- Job: protects a small vacuum viewport in storage, and is pulled off by hand before use.
- The viewport is a steel disc 33.8 mm in diameter and 7.4 mm thick. Its rim is a plain cylinder with 0.3 mm chamfers at both ends, and has no groove or thread.
- Either face may go in first. Measured from the face that lies inside, the window is 0.6 mm deep on one side and a sharp sealing edge 0.65 mm deep on the other. Neither may be touched.
- The whole rim has to be covered, with the cap standing a little above the outer face.
- It must hold when turned over, and come off with 2 to 30 N, without tools.
- Clean, dry storage at room temperature; it never enters a vacuum or an oven.
- 1,500 a year.

The rim offers nothing to snap into, so the cap has to hold by stretch and friction. That calls for a soft plastic: LDPE, injection moulded.

An inner bead 33.6 mm across stretches 0.6% over the 33.8 mm rim. The wall beside the bead stretches with it, about 6 mm of its height in all. That 5.4 mm² of section at 200 MPa gives 6.4 N of hoop force, hence 40 N on the rim and, at a friction of 0.4, about 16 N to pull off, within the 2 to 30 N allowed. A 33.4 mm bead would stretch twice as much and take about 33 N, which misses the limit by about 3 N. This needs a test.

The flat floor is the stop. Both delicate surfaces are recessed, so it clears them unless a thumb presses its middle in. The bore is 33.9 mm at the floor, and its 0.3 mm corner clears the rim's chamfer. At 9.1 mm high, the cap stands 0.8 mm above the outer face. A rounded mouth leads the disc in, and a 37.4 mm lip gives the thumb 0.7 mm to push on.

For moulding, the wall is an even 0.9 mm with 1° of draft, and the tool parts under the lip. The bead strips off the core with about 1.2% of stretch.

CAD program (CadQuery, mm):

```python
"""Cap. Origin: the middle of the underside. The bore takes the rim of a DN16 CF flange."""

from math import radians, tan
import cadquery as cq

FLANGE_D = 33.8
CAP_H = 9.1
CAP_WALL = 0.9
CAP_PLAY = 0.1  # at the floor
CAP_GRIP = 0.2  # an inner bead stretches by this over the flange's rim and lets go at about 16 N
CAP_BEAD_Z = 5
CAP_BEAD_W = 2.4
CAP_DRAFT = 1
CAP_LIP_D = 37.4
CAP_LIP_T = 1
CAP_LIP_R = 0.5
CAP_MOUTH_R = 0.6  # leads the flange in
CAP_HEEL_R = 0.6
CAP_CORNER_R = 0.3  # at the floor and under the lip
CAP_BORE = FLANGE_D + CAP_PLAY
CAP_LIP_Z = CAP_H - CAP_LIP_T

slope, bore, lip = tan(radians(CAP_DRAFT)), CAP_BORE / 2, CAP_LIP_D / 2
heel, neck, floor = (bore + CAP_WALL, 0), (bore + CAP_WALL + slope * CAP_LIP_Z, CAP_LIP_Z), (bore, CAP_WALL)
brim, mouth = (lip - slope * CAP_LIP_T, CAP_H), (bore + slope * (CAP_H - CAP_WALL), CAP_H)

section = cq.Sketch().polygon(
    [(0, 0), heel, neck, (lip, CAP_LIP_Z), brim, mouth, floor, (0, CAP_WALL), (0, 0)]
)
for corner, radius in ((heel, CAP_HEEL_R), (neck, CAP_CORNER_R), (brim, CAP_LIP_R),
                       (mouth, CAP_MOUTH_R), (floor, CAP_CORNER_R)):
    section = section.vertices(cq.selectors.NearestToPointSelector((*corner, 0))).fillet(radius).reset()
cap = cq.Workplane("XZ").placeSketch(section).revolve(360, (0, 0, 0), (0, 1, 0))

# grip bead
low, high = ((bore + slope * (z - CAP_WALL), z) for z in (CAP_BEAD_Z - CAP_BEAD_W / 2, CAP_BEAD_Z + CAP_BEAD_W / 2))
bead = (
    cq.Workplane("XZ")
    .moveTo(*low)
    .threePointArc(((FLANGE_D - CAP_GRIP) / 2, CAP_BEAD_Z), high)
    .lineTo(bore + CAP_WALL / 2, CAP_BEAD_Z)
    .close()
    .revolve(360, (0, 0, 0), (0, 1, 0))
)

result = cap.union(bead)
```
